A hinged clamp squeezes two KF25 vacuum flanges together. Both its halves are this one part, the second turned over. Measure from the ring's centre and the plane where the halves face each other.

- Flanges: 40 mm outside diameter, backs sloping at 15 degrees, tube up to 28 mm. The stack over the rims is 11.0 mm loose and 9.9 mm tight.
- Hinge: a 3.9 mm pin on the facing plane, 29.6 mm from centre, holding a pack 16.5 mm thick.
- Opposite end: an M5 bolt turns on a 3.9 mm pin, 30.8 mm from centre and 6.8 mm behind the facing plane. Its eye is 9.5 mm across and 5 mm thick.
- On the other half the same end catches the bolt's 12 mm washer, 12.8 mm behind the plane. A slack washer must not slip off.
- The halves must close to 12 degrees on the loose stack, and must not touch when tight.
- Bolt pull: 1,000 N finger-tight, 2,000 N at most, in air, with bakes at 150 °C.
- 100,000 a year.

The curved groove, hinge and bolt end at this volume call for die casting, and 150 °C under load rules out zinc, so I use aluminium A380. The die opens square to the facing plane, and its core forms groove and slots without slides.

The groove is 9.8 mm wide at 40 mm diameter with 15 degree flanks. Its root, at 44 mm, stays clear of the rims. Beyond 45 degrees each side of the middle the flanks run straight, so the ends widen and pass the loose stack.

The hinge has four layers, and this part fills alternate ones, so it meshes with itself turned over. The face stops 1 mm short of the plane, leaving 2 mm between halves.

The fork slot narrows with draft from 6.3 to 5.5 mm and still passes the bolt. Ridges 1 mm high hold the washer in.

At 1,000 N the lips' inner edges already yield slightly, and at 2,000 N the back does too. That load is missed: it is a finger-tight part. To carry 2,000 N the same shape must be investment cast in 17-4 PH stainless steel, hardened to yield at 900 MPa or more, and will cost more. At worst the bolt bends the middle of the ring with 2,000 N × 30.8 mm = 62 N·m. Over a section modulus of about 120 mm³ at the lips' inner edges that is about 510 MPa, and under 700 MPa with the ring's curve.

The part in FreeCAD (millimetres):

```python
"""Half ring."""

import FreeCAD as App
import Part
from FreeCAD import Vector
from math import asin, cos, hypot, radians, sin, sqrt, tan

LENGTH, ACROSS, THICK = 72.4, 53.8, 16.5
SPLIT = 1  # each half stops short of the middle, so that the forks never meet on a joint
SIDE_DRAFT, SLOT_DRAFT, KNUCKLE_DRAFT, RIDGE_DRAFT = 1, 2, 1.5, 5  # for the die
EDGE_R, CORNER_R = 0.5, 0.8
TIP_GATE_X = SPLIT + 1  # the gates begin here on the fork tips, and are ground off
HINGE_Y, KNUCKLE_R = 29.6, 5.8
KNUCKLE_ROOM, SLOT_FLOOR, INNER_FLOOR, FLOOR_R = 0.5, 7.5, 8, 0.6
KNUCKLE_GAP = 0.5  # lets the drafted knuckles pass each other
FORK_X, FORK_ROOT, FORK_SLOT, SLOT_R, NECK_R = 12.8, 25, 6.4, 1.3, 2
RIDGE_Y, RIDGE_H, RIDGE_Z = 33.3, 1, 5
NEST_ROOM = 0.2  # round the washer, in its nest between the ridges
PIVOT_X, PIVOT_Y, HOLE_D = 6.8, 30.8, 4
LIP_END_X, LIP_END_Y, LIP_END_R = 3.2, 20.4, 1.5
MARK_D, MARK_DEPTH, MARK_DRAFT = 3.4, 0.2, 15
RING_R = ACROSS / 2
TIP_Y = LENGTH - HINGE_Y - KNUCKLE_R
CHEEK_PITCH = (THICK + FORK_SLOT) / 2
BACK_ANGLE = asin((RING_R - KNUCKLE_R) / HINGE_Y)
BACK = Vector(cos(BACK_ANGLE), sin(BACK_ANGLE), 0)  # square to the straight back between knuckle and ring
BORE_D, FLANGE_D, GROOVE_W, FLANK = 32, 40, 9.8, 15
ROOT_D, ROOT_R = FLANGE_D + 4, 1.5  # KF25 clamp root, clear of the rims and of a seal's outer ring
SEAT_ANGLE = 45  # the flanks bear so far to each side of the middle, and flare from there to pass an unsqueezed seal
WASHER_D = 12
ORIGIN, Z_AXIS = Vector(0, 0, 0), Vector(0, 0, 1)


def slope(angle):
    return tan(radians(angle))


def upright(prism, *points):
    """The upright edges of a prism that stand on the points."""
    return [e for e in prism.Edges
            if any(all(hypot(v.X - p.x, v.Y - p.y) < 0.001 for v in e.Vertexes) for p in points)]


def side_room(x):
    """The room below the drafted side, from the parting plane x = 0 out to x."""
    y, top = -LENGTH, THICK / 2
    profile = Part.makePolygon([Vector(0, y, -THICK), Vector(x, y, -THICK),
                                Vector(x, y, top - abs(x) * slope(SIDE_DRAFT)), Vector(0, y, top),
                                Vector(0, y, -THICK)])
    return Part.Face(profile).extrude(Vector(0, 2 * LENGTH, 0))


def rounded_rectangle(x, y0, y1, z0, z1, r):
    """A rectangle with rounded corners, square to the x axis."""
    corners = [Vector(x, y0, z0), Vector(x, y1, z0), Vector(x, y1, z1), Vector(x, y0, z1)]
    arcs = []
    for i, corner in enumerate(corners):
        before = (corners[i - 1] - corner).normalize() * r
        after = (corners[(i + 1) % 4] - corner).normalize() * r
        arcs.append(Part.Arc(corner + before, corner + (before + after) * (1 - sqrt(0.5)), corner + after))
    edges = []
    for arc, following in zip(arcs, arcs[1:] + arcs[:1]):
        edges += [arc.toShape(), Part.makeLine(arc.EndPoint, following.StartPoint)]
    return Part.Wire(edges)


def drafted_slot(x0, x1, y0, y1, z0, z1, r, draft):
    """The room of a slot with rounded corners, sized at x0, that narrows towards x1."""
    inset = (x1 - x0) * slope(draft)
    return Part.makeLoft([rounded_rectangle(x0, y0, y1, z0, z1, r),
                          rounded_rectangle(x1, y0 + inset, y1 - inset, z0 + inset, z1 - inset, r - inset)],
                         True, True)


def half_ring_body(tip_stock=0):
    """The outside of a half ring; tip_stock is what the die leaves on the fork tips for grinding."""
    hinge, nose = Vector(0, HINGE_Y, 0), Vector(0, HINGE_Y + KNUCKLE_R, 0)
    knuckle = hinge + BACK * KNUCKLE_R
    neck = Vector(FORK_X, -sqrt(RING_R**2 - FORK_X**2), 0)
    ridge = [Vector(FORK_X, -RIDGE_Y, 0), Vector(FORK_X + RIDGE_H, -RIDGE_Y - RIDGE_H, 0)]
    tip = [Vector(FORK_X + RIDGE_H, -TIP_Y - max(tip_stock - (FORK_X + RIDGE_H) * slope(SIDE_DRAFT), 0), 0),
           Vector(0, -TIP_Y - tip_stock, 0)]
    outline = Part.Wire([
        Part.Arc(nose, hinge + (BACK + Vector(0, 1, 0)).normalize() * KNUCKLE_R, knuckle).toShape(),
        Part.makeLine(knuckle, BACK * RING_R),
        Part.Arc(BACK * RING_R, Vector(RING_R, 0, 0), neck).toShape(),
    ] + Part.makePolygon([neck, *ridge, *tip, nose]).Edges)
    body = Part.Face(outline).extrude(Vector(0, 0, THICK))
    body = body.makeFillet(NECK_R, upright(body, neck))
    body = body.makeFillet(CORNER_R, upright(body, *ridge))
    # the side falls away from the parting plane x = 0
    body = body.common(side_room(LENGTH))
    rim = [e for e in body.Edges if e.CenterOfMass.z > THICK / 3]
    body = body.makeFillet(EDGE_R, [e for e in rim
                                    if e.CenterOfMass.x > SPLIT and e.CenterOfMass.y > -TIP_Y + 0.001])
    # the knuckle's nose reaches across that plane and falls the other way
    round_nose = Part.makeCylinder(KNUCKLE_R, THICK / 2, hinge)
    round_nose = round_nose.makeFillet(EDGE_R, [e for e in round_nose.Edges if e.CenterOfMass.z > THICK / 3])
    body = body.fuse(round_nose.common(side_room(-LENGTH))).removeSplitter()
    body = body.fuse(body.mirror(ORIGIN, Z_AXIS)).removeSplitter()
    # the ridges stand only on the outer edges of the cheeks, and reach round the washer that nests between them
    x, widen = FORK_X + 2 * RIDGE_H, 2 * RIDGE_H * slope(RIDGE_DRAFT)
    between = Part.makePolygon([Vector(FORK_X, -PIVOT_Y, -RIDGE_Z), Vector(x, -PIVOT_Y, -RIDGE_Z - widen),
                                Vector(x, -PIVOT_Y, RIDGE_Z + widen), Vector(FORK_X, -PIVOT_Y, RIDGE_Z),
                                Vector(FORK_X, -PIVOT_Y, -RIDGE_Z)])
    body = body.cut(Part.Face(between).extrude(Vector(0, -RING_R, 0)))
    nest_r = WASHER_D / 2 + NEST_ROOM
    nest = Part.makeCone(nest_r, nest_r + widen, 2 * RIDGE_H, ORIGIN, Z_AXIS, 180)
    nest.Placement = App.Placement(Vector(FORK_X, -PIVOT_Y, 0), App.Rotation(Vector(1, 0, 1), 180))
    return body.cut(nest).removeSplitter()


def knuckle_slot(y0, y1, z0, z1, floor, rounded=True):
    """The room of a drafted slot, sized on the parting plane, from beyond the knuckle's nose down to x = floor."""
    reach = KNUCKLE_R + 1
    widen = reach * slope(KNUCKLE_DRAFT)
    slot = drafted_slot(-reach, floor, y0 - widen, y1 + widen, z0 - widen, z1 + widen, FLOOR_R + 0.5, KNUCKLE_DRAFT)
    if rounded:
        slot = slot.makeFillet(FLOOR_R, [e for e in slot.Edges if e.CenterOfMass.x > floor - 0.001])
    return slot


def channel():
    """The room of the KF25 groove: the flanks are cones over the seat, and run straight on from there, so that the ends widen."""
    mouth, back = [(r, GROOVE_W / 2 + (FLANGE_D / 2 - r) * slope(FLANK)) for r in (BORE_D / 4, RING_R)]
    profile = Part.Face(Part.makePolygon([Vector(mouth[0], 0, -mouth[1]), Vector(back[0], 0, -back[1]),
                                          Vector(back[0], 0, back[1]), Vector(mouth[0], 0, mouth[1]),
                                          Vector(mouth[0], 0, -mouth[1])]))
    seat = profile.rotated(ORIGIN, Z_AXIS, -SEAT_ANGLE).revolve(ORIGIN, Z_AXIS, 2 * SEAT_ANGLE)
    onward = Vector(-sin(radians(SEAT_ANGLE)), cos(radians(SEAT_ANGLE)), 0)
    end = profile.rotated(ORIGIN, Z_AXIS, SEAT_ANGLE).extrude(onward * RING_R)
    room = seat.multiFuse([end, end.mirror(ORIGIN, Vector(0, 1, 0))]).removeSplitter()
    root = Part.makeCylinder(ROOT_D / 2, THICK, Vector(0, 0, -THICK / 2), Z_AXIS, 180)
    room = room.common(root.rotated(ORIGIN, Z_AXIS, -90)).removeSplitter()
    floor = [e for e in room.Edges if all(hypot(v.X, v.Y) > ROOT_D / 2 - 0.001 for v in e.Vertexes)]
    return room.makeFillet(ROOT_R, [e for e in floor if e.CenterOfMass.x > 0.001])


def half_ring_casting(tip_stock=0):
    """A half ring as it leaves the die."""
    layer = THICK / 4
    casting = half_ring_body(tip_stock)
    # bore, split face, the cut-back ends of the lips and the rounded inner edges of the fork tips
    lip_y = sqrt((BORE_D / 2) ** 2 - LIP_END_X**2)
    hinge_lip = [Vector(LIP_END_X, lip_y, 0), Vector(SPLIT, LIP_END_Y, 0)]
    fork_lip = [Vector(SPLIT, -LIP_END_Y, 0), Vector(LIP_END_X, -lip_y, 0)]
    shoulder = Vector(SPLIT, HINGE_Y - KNUCKLE_R - SPLIT * slope(SLOT_DRAFT), 0)
    tip = Vector(SPLIT, -TIP_Y, 0)
    outline = Part.Wire([Part.Arc(fork_lip[-1], Vector(BORE_D / 2, 0, 0), hinge_lip[0]).toShape()]
                        + Part.makePolygon([*hinge_lip, shoulder, Vector(0, HINGE_Y - KNUCKLE_R, 0),
                                            Vector(0, -LENGTH, 0), Vector(TIP_GATE_X, -LENGTH, 0),
                                            Vector(TIP_GATE_X, -TIP_Y, 0), tip, *fork_lip]).Edges)
    bore = Part.Face(outline).extrude(Vector(0, 0, 2 * THICK))
    bore = bore.makeFillet(CORNER_R, upright(bore, shoulder, tip))
    bore = bore.makeFillet(LIP_END_R, upright(bore, *hinge_lip, *fork_lip))
    casting = casting.cut(bore.translated(Vector(0, 0, -THICK)))
    casting = casting.cut(channel())
    # two slots take the knuckles of the other half, which is this casting turned over; the inner one opens into the channel
    wall, room = HINGE_Y - KNUCKLE_R - KNUCKLE_ROOM, KNUCKLE_GAP / 2
    casting = casting.cut(knuckle_slot(wall, LENGTH, layer - room, THICK, SLOT_FLOOR, rounded=False))  # its floor is the open stop
    casting = casting.cut(knuckle_slot(0, LENGTH, -layer - room, room, INNER_FLOOR))
    # fork slot for the bolt
    casting = casting.cut(drafted_slot(0, FORK_X + 2 * RIDGE_H, -FORK_ROOT - RING_R, -FORK_ROOT,
                                       -FORK_SLOT / 2, FORK_SLOT / 2, SLOT_R, SLOT_DRAFT))
    # ejector marks
    for z in (-CHEEK_PITCH / 2, CHEEK_PITCH / 2):
        casting = casting.cut(Part.makeCone(MARK_D / 2, MARK_D / 2 - MARK_DEPTH * slope(MARK_DRAFT), MARK_DEPTH,
                                            Vector(SPLIT, -PIVOT_Y, z), Vector(1, 0, 0)))
    return casting.removeSplitter()


half = half_ring_casting()
for x, y in ((0, HINGE_Y), (PIVOT_X, -PIVOT_Y)):
    half = half.cut(Part.makeCylinder(HOLE_D / 2, 2 * THICK, Vector(x, y, -THICK)))

result = half
Part.show(result)
```
